- Links shoulder and elbow of a factory robot that carries 235 kg; 1,000 a year.
- Datum: shoulder axis in the robot's mid-plane; x forward, y left, z along the arm.
- Shoulder gearbox: face y −155, spigot 335 mm, 24 M16 on a 290 circle; 19.5 kNm peak.
- Elbow gearbox: z 1,075, face y −325, spigot 275; M12 in three groups: 12 on a 228 circle, 9 on 182, 6 on 136; 12.2 kNm peak.
- Arm housing: turns on the elbow gearbox. Its rim is 205 mm in radius, with its face at y −252; its two stop lugs reach 251 mm in radius and y −242, and meet the upper two buffers.
- Balancer pin: 35 mm, at x −224, z −67. Its 48 mm wide bearing stack is centred on y −205 and pulls up to 27.6 kN.
- Four buffers, 60 × 40 × 40, two M6 each. Seats (x, z), facing angle from x towards z: (−53, 262) 200°, (177, 200) −50°, both y −114; (−149, 893) 131°, (−84, 855) −11°, both y −212.
- Hose plate, four M8: x −62 and 50 at y −428, z 470; x −92 and 58 at y −498, z 805.
- A 22 mm cable harness needs a protected way up.

The arm must carry bending and twist between two faces 170 mm out of line, with cables inside. A hollow box does both, and sand-cast ductile iron gives it in one piece round a long core.

Walls are 12 mm, and about 8 where the outer face slopes in just below the elbow. The shoulder end is open on its outer side so that a key reaches the M16 screws. The box is weaker there, so its wall is thicker: 14 to 18 mm round the opening and 20 mm above it, thinning to 12 between 200 and 360 mm up.

The shoulder web is 28 mm thick. At about 130 kN a screw, friction holds 24 × 130 × 0.15 × 0.145 = 68 kNm, well over the 19.5 kNm peak. The elbow screws clamp 32 mm.

The balancer's fork has machined pads 49 mm apart. The 48 mm stack floats 0.5 mm a side, so the arm doesn't force the rod sideways. Cast lugs back the buffers, so blows go into iron and not into the M6 screws.

The model, in CadQuery:

```python
"""Lower arm."""

import math
import cadquery as cq

O, X, Y, Z = cq.Vector(0, 0, 0), cq.Vector(1, 0, 0), cq.Vector(0, 1, 0), cq.Vector(0, 0, 1)
LOWER_ARM = 1075
DRAFT, STOCK, LEAD_IN = 1.5, 3, 0.8
PITCH = {6: 1, 8: 1.25, 16: 2}
CLEARANCE = {12: 13.5, 16: 17.5}
PLUG_M = 12
PLUG_PITCH = 1.5
PLUG_FACE_D = 20


def every(count, start=0.0):
    return tuple(start + 360 * k / count for k in range(count))


def clusters(*offsets):
    return tuple(a + b for a in every(3, 30) for b in offsets)


# out_rows: (circle, angles) of the output's screws
REDUCER_2 = dict(carrier_d=335, out_rows=((290, every(24, 7.5)),))
REDUCER_3 = dict(carrier_d=275, out_rows=((228, clusters(-21, -7, 7, 21)), (182, clusters(-17, 0, 17)), (136, clusters(-11, 11))))
ARM_FACE = -155
TRAVEL = {2: (-65, 85), 3: (-180, 70)}
OVERRUN = 1
DAMPER = (60, 40, 40)
DAMPER_SCREWS = 32
DAMPER_2_R, DAMPER_2_Y, LEDGE_ANGLES = 264, -114, (176, -46)
DAMPER_3_R, DAMPER_3_Y, LUG_ANGLES = 232, -212, (40, -30)
BALANCER_Y = -205
CRANK = cq.Vector(-224, BALANCER_Y, -67)  # the rod's eye, from the shoulder
HUB_R, HEAD_R, ARM_WALL, WEB_T = 186, 161, 12, 28
POCKET_WALL, POCKET_TAPER = 20, (200, 360)  # the hollow's wall at the shoulder end, which the open pocket cuts thinner, and the heights between which it thins to the arm's
ELBOW_FILLET = 40  # at the foot of the elbow's plate, towards the arm housing
ARM_SECTIONS = 36  # through which the skin and the core are lofted
ELBOW_FACE, ELBOW_OUTSIDE, ELBOW_GRIP = -325, -374, 32
ARM_ROWS = [(0, -HUB_R, HUB_R, -160, -292, 30, 18), (100, -160, 207, -165, -356, 58, 56), (180, -124, 222, -174, -378, 68, 62),
            (260, -106, 231, -184, -391, 72, 64), (360, -104, 230, -193, -403, 70, 63), (450, -116, 222, -202, -413, 64, 61),
            (630, -146, 203, -224, -433, 48, 50), (800, -175, 181, -242, -445, 36, 34), (880, -180, 171, -251, -443, 32, 28),
            (975, -160, 152, -290, -378, 20, 15), (LOWER_ARM, -HEAD_R, HEAD_R, -316, ELBOW_OUTSIDE, 16, 12)]
ARM_WINDOW_Z, PLATE_Y = 560, (-428, -498)
EYE_BEARING = (35, 72, 28)


def side(y):
    """The plane at y; its sketch axes are x and z, and it faces -y."""
    return cq.Plane(Y * y, X, -Y)


def across(x):
    """The plane at x; its sketch axes are y and z."""
    return cq.Plane(X * x, Y, X)


def facing(at, way):
    return cq.Plane(at, Y if abs(way.x) > 0.1 else X, way)


def polar(r, angle):
    return r * math.cos(math.radians(angle)), r * math.sin(math.radians(angle))


def ring(centre, d, angles):
    """Spots on a circle about Y."""
    return [centre + X * a + Z * b for a, b in (polar(d / 2, angle) for angle in angles)]


def outline(corners):
    """A face from corners (u, v) or (u, v, radius)."""
    turn = sum(a[0] * b[1] - a[1] * b[0] for a, b in zip(corners, [*corners[1:], corners[0]]))
    points = [cq.Vector(c[0], c[1], 0) for c in (corners if turn > 0 else corners[::-1])]
    face = cq.Face.makeFromWires(cq.Wire.makePolygon(points, close=True))
    for u, v, *r in corners:
        if r:
            corner = min(face.Vertices(), key=lambda p: math.dist(p.toTuple(), (u, v, 0)))
            face = face.fillet2D(r[0], [corner])
    return face


def belt_ways(circles):
    """The angle at which a belt leaves each circle."""
    return [math.degrees(math.atan2(b[1] - a[1], b[0] - a[0]) - math.acos((a[2] - b[2]) / math.dist(a[:2], b[:2])))
            for a, b in zip(circles, [*circles[1:], circles[0]])]


def belt(*circles):
    """The face inside a belt that runs anticlockwise round circles (u, v, radius)."""
    ways = belt_ways(circles)
    on = lambda c, angle: cq.Vector(c[0], c[1], 0) + cq.Vector(*polar(c[2], angle), 0)
    edges = []
    for k, c in enumerate(circles):
        middle = ways[k - 1] + (ways[k] - ways[k - 1]) % 360 / 2
        edges.append(cq.Edge.makeThreePointArc(on(c, ways[k - 1]), on(c, middle), on(c, ways[k])))
        edges.append(cq.Edge.makeLine(on(c, ways[k]), on(circles[(k + 1) % len(circles)], ways[k])))
    return cq.Face.makeFromWires(cq.Wire.assembleEdges(edges))


def oblong(u0, u1, v0, v1, r):
    return outline([(u, v, r) for u, v in ((u0, v0), (u1, v0), (u1, v1), (u0, v1))])


def prism(face, plane, height, draft=0.0, edge=0.0):
    """An extrusion from a plane, with draft and a rounded far edge."""
    part = cq.Workplane(obj=cq.Solid.extrudeLinear(face, cq.Vector(0, 0, height), taper=draft))
    if edge:
        part = part.faces(">Z" if height > 0 else "<Z").edges().fillet(edge)
    return part.val().moved(cq.Location(plane))


def turned(profile, at=O, way=Z):
    """A body of revolution from corners (radius, length) or (radius, length, fillet)."""
    axes = facing(at, way)
    body = cq.Solid.revolve(outline(profile), 360, O, Y)
    return body.moved(cq.Location(cq.Plane(at, axes.xDir, -axes.yDir)))


def sleeve(d, z0, z1, at=O, way=Z):
    return turned([(0, z0), (d / 2, z0), (d / 2, z1), (0, z1)], at, way)


def boss(at, way, d, depth):
    """A cast boss whose top is at the spot."""
    return turned([(0, -depth), (d / 2 + depth * 0.12, -depth), (d / 2, 0, 2), (0, 0)], at, way)


def group(solids):
    return cq.Workplane().newObject(solids)


def smooth(rows, count):
    """Rows at even steps, on curves that pass through the given ones and never overshoot them."""
    steps = [math.hypot(b[0] - a[0], max(abs(v - u) for u, v in zip(a[1:5], b[1:5]))) for a, b in zip(rows, rows[1:])]
    rates = [[(v - u) / h for u, v in zip(a, b)] for a, b, h in zip(rows, rows[1:], steps)]
    slopes = [rates[0], *([2 * p * q / (p + q) if p * q > 0 else 0 for p, q in zip(a, b)] for a, b in zip(rates, rates[1:])), rates[-1]]
    out = []
    for i in range(count):
        s, k = i * sum(steps) / (count - 1), 0
        while k < len(steps) - 1 and s > steps[k]:
            s, k = s - steps[k], k + 1
        t, h = s / steps[k], steps[k]
        out.append([(1 + 2 * t) * (1 - t) ** 2 * a + t * (1 - t) ** 2 * h * p + t * t * (3 - 2 * t) * b + t * t * (t - 1) * h * q
                    for a, b, p, q in zip(rows[k], rows[k + 1], slopes[k], slopes[k + 1])])
    return out


# Machined features. way points out of the metal; the spots lie on the finished face.
def tools(profile, way, spots):
    """The solids that a feature takes away."""
    tool = turned(profile)
    return [tool.moved(cq.Location(facing(spot, way))) for spot in spots]


def land(way, spots, d, height=STOCK + 3):
    """A round face."""
    return tools([(0, 0), (d / 2, 0), (d / 2, height), (0, height)], way, spots)


def seat(way, spots, d, depth):
    """A fitting bore with a lead-in."""
    r = d / 2
    return tools([(0, -depth), (r, -depth), (r, -LEAD_IN), (r + LEAD_IN, 0), (0, 0)], way, spots)


def drilled(way, spots, d, depth):
    over = 2 * STOCK
    return tools([(0, -depth), (d / 2, -depth), (d / 2, over), (0, over)], way, spots)


def witness(way, spot):
    """A zero mark. The two of an axis stand in line when its turn count is set"""
    return drilled(way, [spot], 3, 1.5)


def tap_drill(m, depth, pitch):
    """Diameter and depth of the hole under a thread."""
    return round(m - pitch + 0.01, 1), depth + 3 * pitch


def tapped(way, spots, m, depth, pitch=0):
    core, hole = tap_drill(m, depth, pitch or PITCH[m])
    r, over = m / 2, 2 * STOCK
    return tools([(0, -hole), (core / 2, -hole), (core / 2, -depth), (r, -depth), (r, over), (0, over)], way, spots)


def plug_holes(way, spots, depth):
    """Threads for screw plugs; the spots lie on their spot faces."""
    return tapped(way, spots, PLUG_M, depth, PLUG_PITCH)


def machine(part, solids):
    """Takes the features out of the part."""
    return part.newObject([part.val().cut(*solids).clean()])


def output_spots(reducer, centre):
    return [spot for d, angles in reducer["out_rows"] for spot in ring(centre, d, angles)]


PLATE_SPOTS = [cq.Vector(x, y, z) for y, z, xs in ((PLATE_Y[0], 470, (-62, 50)), (PLATE_Y[1], 805, (-92, 58))) for x in xs]
ARM_CLAMPS = [cq.Vector(50, ARM_FACE - WEB_T, 85), cq.Vector(0, -218, 660)]
ARM_EARTH = cq.Vector(-70, ARM_FACE - WEB_T, 75)
LIFTING_LUG = cq.Vector(222, -345, 692)
LUG_FACE, LUG_R = BALANCER_Y - 50, 40
SPACER_D, SPACER_T = 44, 10
PAD_GAP = EYE_BEARING[2] + 2 * SPACER_T + 1
PIN_LOCK = cq.Vector(CRANK.x, LUG_FACE + 12, CRANK.z)


def damper_seat(centre, r, angle, end):
    """The plane that a damper stands on, if its face is met at that angle; end: -1 or 1, the way round that it looks."""
    angle -= end * OVERRUN
    way = ring(O, 2, [angle + 90 * end])[0]
    return cq.Plane(ring(centre, 2 * r, [angle])[0] - way * DAMPER[2], Y, way)


DAMPER_SEATS = [*(damper_seat(Y * DAMPER_2_Y, DAMPER_2_R, angle + limit, end) for angle, limit, end in zip(LEDGE_ANGLES, TRAVEL[2], (1, -1))),
                *(damper_seat(cq.Vector(0, DAMPER_3_Y, LOWER_ARM), DAMPER_3_R, angle - limit, end) for angle, limit, end in zip(LUG_ANGLES, TRAVEL[3], (-1, 1)))]
DAMPER_SPOTS = [X * (s * DAMPER_SCREWS / 2) for s in (1, -1)]


def buttress(plane, root, length, tail):
    """The cast lug behind a damper of axis 2; the two meet as a rib. root: how far it reaches into the arm."""
    top = DAMPER[0] / 2 + 1
    profile = outline([(-root, 0), (top, 0), (top, -24, 12), (-tail, 20 - length, 20), (-tail, -length), (-root, -length)])
    return prism(profile, side(DAMPER[1] / 2), DAMPER[1]).moved(cq.Location(plane))


def arm_section(z, x0, x1, inner, outer, along, deep, wall=0):
    """The lower arm across z: a box with a wide chamfer in front and a narrow one behind, crowned for draft."""
    x0, x1, inner, outer = x0 + wall, x1 - wall, inner - wall, outer + wall
    slope, r = math.tan(math.radians(DRAFT)), min(8, 0.25 * math.hypot(along, deep))
    rear = min(along, 30), min(deep, 26)
    corners = [cq.Vector(x, y, z) for x, y in ((0, inner), (x0, inner + x0 * slope), (x0, outer + rear[1]), (x0 + rear[0], outer - (x0 + rear[0]) * slope),
                                               (0, outer), (x1 - along, outer + (x1 - along) * slope), (x1, outer + deep), (x1, inner - x1 * slope))]
    toward = lambda a, b: a + (b - a).normalized() * (r if a.x else 0)
    edges = []
    for before, corner, after in zip([corners[-1], *corners], corners, [*corners[1:], corners[0]]):
        if corner.x:
            edges.append(cq.Edge.makeBezier([toward(corner, before), corner, toward(corner, after)]))
        edges.append(cq.Edge.makeLine(toward(corner, after), toward(after, corner)))
    return cq.Wire.assembleEdges(edges)


def lower_arm_skin():
    hub = [(z, -x, x, -160, -292 - 0.31 * z, 10 + x / 9.3, 12 + x / 31) for x, z in (polar(HUB_R, -a) for a in (82, 70, 56, 42, 28, 14))]
    head = [(LOWER_ARM + z, -x, x, *ARM_ROWS[-1][3:5], 10 + x / 27, 12) for x, z in (polar(HEAD_R, a) for a in (14, 28, 42, 56, 70, 82))]
    part = cq.Workplane(obj=cq.Solid.makeLoft([arm_section(*row) for row in smooth(hub + ARM_ROWS + head, ARM_SECTIONS)]))
    # Room for the arm housing, and the two joint faces
    part = (
        part.cut(turned([(0, ELBOW_FACE - 6), (44, ELBOW_FACE - 6), (50, ELBOW_FACE + 5), (214, ELBOW_FACE + 5, ELBOW_FILLET), (222, -220), (0, -220)], Z * LOWER_ARM, Y))
        .union(sleeve(354, -175, ARM_FACE + 5, O, Y))
        .cut(turned([(0, ARM_FACE - 7), (80, ARM_FACE - 7), (86, ARM_FACE + 6), (0, ARM_FACE + 6)], O, Y))
    )
    # Fork for the balancer's eye
    lug = belt((CRANK.x, CRANK.z, LUG_R), (-140, -45, 62))
    part = (
        part.union(prism(lug, side(BALANCER_Y - 26), 24 + STOCK, 0, 5))
        .union(prism(lug, side(BALANCER_Y + 26), -23, 0, 5))
        .union(group([boss(CRANK - way * (PAD_GAP / 2 - STOCK), way, SPACER_D + 2, 8) for way in (Y, -Y)]))
        .union(group([boss(spot - Y * STOCK, -Y, 32, depth) for spot, depth in zip(PLATE_SPOTS, (26, 26, 64, 64))]))
        .union(group([prism(belt((spot.x, spot.z, 16), (spot.x, spot.z + 62, 16)), side(-436), 20, 5, 3) for spot in PLATE_SPOTS[2:]]))  # ribs above the upper two
        .union(group([buttress(plane, 86, 134, 44) for plane in DAMPER_SEATS[:2]]))
    )
    # One block on the inner side carries both dampers of axis 3
    block = [plane.toWorldCoords((0, s * DAMPER[1] / 2, 0)) for plane in DAMPER_SEATS[2:] for s in (1, -1)]
    part = part.union(prism(outline([(p.x, p.z) for p in block]), side(DAMPER_3_Y + DAMPER[0] / 2 + 1), 78))
    # Raised rim round the elbow's face
    part = part.union(turned([(134, 10), (150, 10), (148, -6, 3), (137, -6, 3)], cq.Vector(0, ELBOW_OUTSIDE, LOWER_ARM), Y))
    part = part.union(boss(ARM_CLAMPS[1] + Y * STOCK, Y, 26, 20))
    # Lifting lug on the front
    return part.union(prism(oblong(LIFTING_LUG.y - 18, LIFTING_LUG.y + 18, LIFTING_LUG.z - 38, LIFTING_LUG.z + 38, 11), across(LIFTING_LUG.x - 42), 42, 4, 5))


def arm_wall(z):
    low, high = POCKET_TAPER
    return ARM_WALL + (POCKET_WALL - ARM_WALL) * min(1, max(0, (high - z) / (high - low)))


def lower_arm_room():
    """The hollow, the open pocket at the shoulder and the cable window."""
    rows = [row for row in smooth(ARM_ROWS, ARM_SECTIONS) if 60 < row[0] < 935]
    part = (
        cq.Workplane(obj=cq.Solid.makeLoft([arm_section(*row, wall=arm_wall(row[0])) for row in rows]))
        .cut(sleeve(380, ARM_FACE - WEB_T - STOCK, -100, O, Y))
        .cut(turned([(0, ELBOW_FACE - 9), (228, ELBOW_FACE - 9, 20), (236, -200), (0, -200)], Z * LOWER_ARM, Y))
        .union(turned([(0, ARM_FACE - WEB_T - 6), (86, ARM_FACE - WEB_T - 6), (80, ARM_FACE - WEB_T + 5), (0, ARM_FACE - WEB_T + 5)], O, Y))
    )
    # The pocket's slanted edge clears the key that tightens the screws
    pocket = belt((0, 0, 168), (46, 130, 149)).cut(outline([(-250, 240), (300, 85), (300, 400), (-250, 400)])).Faces()[0]
    slant = max((e for e in pocket.Edges() if e.geomType() == "LINE"), key=lambda e: e.Length())
    pocket = pocket.fillet2D(14, slant.Vertices())
    return (
        part.union(prism(pocket, side(ARM_FACE - WEB_T - STOCK), 240))
        .union(prism(oblong(-48, 48, ARM_WINDOW_Z - 130, ARM_WINDOW_Z + 70, 44), side(-165), 110))
    )


ELBOW_PLUGS = [cq.Vector(0, ELBOW_OUTSIDE + 5, LOWER_ARM + z) for z in (0, 80)]
SHOULDER_PLUGS = [cq.Vector(x, ARM_FACE - WEB_T + 7, -30) for x in (-52, 52)]
LOWER_ARM_FACES = [
    *land(Y, [Y * (ARM_FACE + 2)], 362),  # shoulder face
    *land(Y, [cq.Vector(0, ELBOW_FACE + 2, LOWER_ARM)], 340),  # elbow face
    *land(Y, ARM_CLAMPS[1:], 32),  # clamp seat
    *land(-Y, [Y * (ARM_FACE - WEB_T)], 318),  # pocket floor
    *land(-Y, PLATE_SPOTS, 38),  # plate bosses
    *land(-Y, [cq.Vector(CRANK.x, LUG_FACE, CRANK.z)], 56),  # fork face
    *land(-Y, [CRANK + Y * (PAD_GAP / 2)], SPACER_D + 6, PAD_GAP),  # fork pads
    *land(-Y, output_spots(REDUCER_3, cq.Vector(0, ELBOW_FACE - ELBOW_GRIP, LOWER_ARM)), 20, 34),  # reducer 3 heads
    *land(-Y, ELBOW_PLUGS + SHOULDER_PLUGS, PLUG_FACE_D, 16)]  # plug faces
LOWER_ARM_HOLES = [
    *seat(Y, [Y * (ARM_FACE + 2)], REDUCER_2["carrier_d"], 2),  # reducer 2 pilot
    *seat(Y, [cq.Vector(0, ELBOW_FACE + 2, LOWER_ARM)], REDUCER_3["carrier_d"], 2),  # reducer 3 pilot
    *seat(-Y, [cq.Vector(CRANK.x, LUG_FACE, CRANK.z)], EYE_BEARING[0], 100),  # eye pin
    *drilled(Y, output_spots(REDUCER_2, Y * ARM_FACE), CLEARANCE[16], WEB_T + 2),  # reducer 2 screws
    *drilled(Y, output_spots(REDUCER_3, cq.Vector(0, ELBOW_FACE, LOWER_ARM)), CLEARANCE[12], ELBOW_GRIP + 2),  # reducer 3 screws
    *(tool for plane in DAMPER_SEATS
      for tool in tapped(plane.zDir, [plane.toWorldCoords(spot.toTuple()) for spot in DAMPER_SPOTS], 6, 14)),  # damper screws
    *tapped(X, [LIFTING_LUG], 16, 30),  # lifting eye
    *witness(Y, cq.Vector(0, ARM_ROWS[4][3], ARM_ROWS[4][0])),
    *witness(X, cq.Vector(HEAD_R - 0.5, ELBOW_FACE - 6, LOWER_ARM)),
    *tapped(-Y, PLATE_SPOTS, 8, 18),  # plate screws
    *tapped(-X, [PIN_LOCK - X * LUG_R], 8, 26),  # pin lock
    *tapped(-Y, [ARM_CLAMPS[0], ARM_EARTH], 8, 14),  # cable clamp and earth stud
    *tapped(Y, ARM_CLAMPS[1:], 8, 14),  # cable clamp
    *plug_holes(-Y, ELBOW_PLUGS, 53),
    *plug_holes(-Y, SHOULDER_PLUGS, 20)]

part = lower_arm_skin().cut(lower_arm_room())
part = machine(part, LOWER_ARM_FACES)
part = machine(part, LOWER_ARM_HOLES)

result = part
```
